Fitters without a torque wrench tighten a connector's steel bolt through this piece, which has to limit the torque itself. Heights are from the washer under the bolt's head.

- Steel head inside: collar 12.5 mm across to 1.1 mm high; 13 mm hexagon to 6.2; cone from 9 mm across there to 5 mm at 11.2.
- Tightening with a 13 mm socket; break at 12 N m, within 9 to 16.
- The broken part must fall away and leave nothing for a 13 mm socket.
- Later removal with a 17 mm socket.
- A soft cover, 11.2 mm high, snaps over the part that stays. Its two barbs are 5 mm wide, bite 0.5 mm into opposite flats 1.8 mm up, and slope at 35°.
- It must not rub on the washer.
- Weather, frost and sun; 300,000 a year.

Two hexagons with a weak ring between them answer the brief. The lower one, 17 mm across flats, surrounds the steel hexagon with 2 mm of plastic at the flats and stays. The upper one, 13 mm across flats and 9 mm long, breaks off.

The groove between them leaves a neck of 10.2 mm outside. The steel cone makes it hollow, 7.3 mm at the thinnest section, so 12 N m gives 78 MPa in shear. Glass-filled nylon fails near that. Moisture and temperature shift its strength, so the 9 to 16 N m band has to be proved by test.

The piece is moulded over the bolt, which keys it: plastic runs under the steel hexagon beside the collar. The melt enters at the drive end and flows down through the neck all round, which keeps weld lines from a side gate out of it. Two slides form the groove.

The foot stops 0.2 mm above the washer, and two notches take the cover's barbs.

CAD program (build123d, mm):

```python
"""Shear head."""

from math import radians, tan
from build123d import *

DRAFT = 0.5
BOLT_D = 8
BOLT_L = 60
BOLT_POINT = 0.8
HEAD_AF = 13
HEAD_H = 6.2
COLLAR_D = 12.5
COLLAR_H = 1.1
CONE_D, CONE_TIP, CONE_TOP = 9, 5, 11.2  # it cores the neck, and is too steep to hold the broken head
DRIVE_AF = 13
DRIVE_TOP = 18.5
DRIVE_L = 9
RECESS_D = 9
RECESS_DEPTH = 2.2
RECESS_DOME = 0.4
HUB_AF, HUB_FOOT, HUB_TOP = 17, 0.2, 7.9  # hexagon that stays, for removal with a 17 mm socket
NECK_D = 10.2  # round the cone it breaks at 12 N m
BARB_W = 5
BARB_Z = 1.8
BARB_BITE = 0.5
BARB_ANGLE = 35


def make_bolt():
    with BuildPart() as bolt:
        for d, z0, z1 in ((BOLT_D, -BOLT_L, 0), (COLLAR_D, 0, COLLAR_H)):
            with Locations((0, 0, (z0 + z1) / 2)):
                Cylinder(d / 2, z1 - z0)
        with Locations((0, 0, (HEAD_H + CONE_TOP) / 2)):
            Cone(CONE_D / 2, CONE_TIP / 2, CONE_TOP - HEAD_H)
        with BuildSketch(Plane.XY.offset(COLLAR_H)):
            RegularPolygon(HEAD_AF / 2, 6, major_radius=False)
        extrude(amount=HEAD_H - COLLAR_H)
        chamfer(bolt.edges().sort_by(Axis.Z)[0], BOLT_POINT)
        fillet(bolt.edges().filter_by_position(Axis.Z, -0.1, 0.1), 0.2)
    return bolt.part


def barbs(play):
    """Two ridges in the soft cover, sloped both ways; with play, their notches in the lower hexagon."""
    tip, run = HUB_AF / 2 - BARB_BITE - play, 1 / tan(radians(BARB_ANGLE))
    with BuildPart(mode=Mode.PRIVATE) as part:
        with BuildSketch(Plane.YZ):
            Polygon((tip, BARB_Z), (tip + 1, BARB_Z - run), (tip + 1, BARB_Z + run), align=None)
            mirror(about=Plane.YZ)
        extrude(amount=BARB_W / 2 + 3 * play, both=True)
    return part.part


def shear_head_form():
    foot = DRIVE_TOP - DRIVE_L
    with BuildPart(mode=Mode.PRIVATE) as head:
        for af, z0, z1 in ((HUB_AF, HUB_FOOT, foot - 1), (DRIVE_AF, foot - 1, DRIVE_TOP)):
            with BuildSketch(Plane.XY.offset(z0)):
                RegularPolygon(af / 2, 6, major_radius=False)
            extrude(amount=z1 - z0, taper=DRAFT)
        fillet(head.edges().filter_by_position(Axis.Z, foot, DRIVE_TOP + 1), 0.5)
        with BuildSketch(Plane.XZ):  # break groove, and the recess with its domed floor
            Polygon((NECK_D / 2, HUB_TOP + 0.4), (HUB_AF, HUB_TOP - 0.6), (HUB_AF, foot + 0.6), (NECK_D / 2, foot - 0.2), align=None)
            floor, radius = DRIVE_TOP - RECESS_DEPTH, RECESS_D / 2
            with BuildLine():
                dome = TangentArc((0, floor + RECESS_DOME), (radius - 0.4, floor), tangent=(1, 0))
                Polyline(dome @ 1, (radius, DRIVE_TOP), (0, DRIVE_TOP), dome @ 0)
            make_face()
        revolve(axis=Axis.Z, mode=Mode.SUBTRACT)
        add(barbs(0.1), mode=Mode.SUBTRACT)
    return head.part


form = shear_head_form()
inserts = make_bolt()

with BuildPart() as part:
    add(form)
    add(inserts, mode=Mode.SUBTRACT)

result = part.part
```
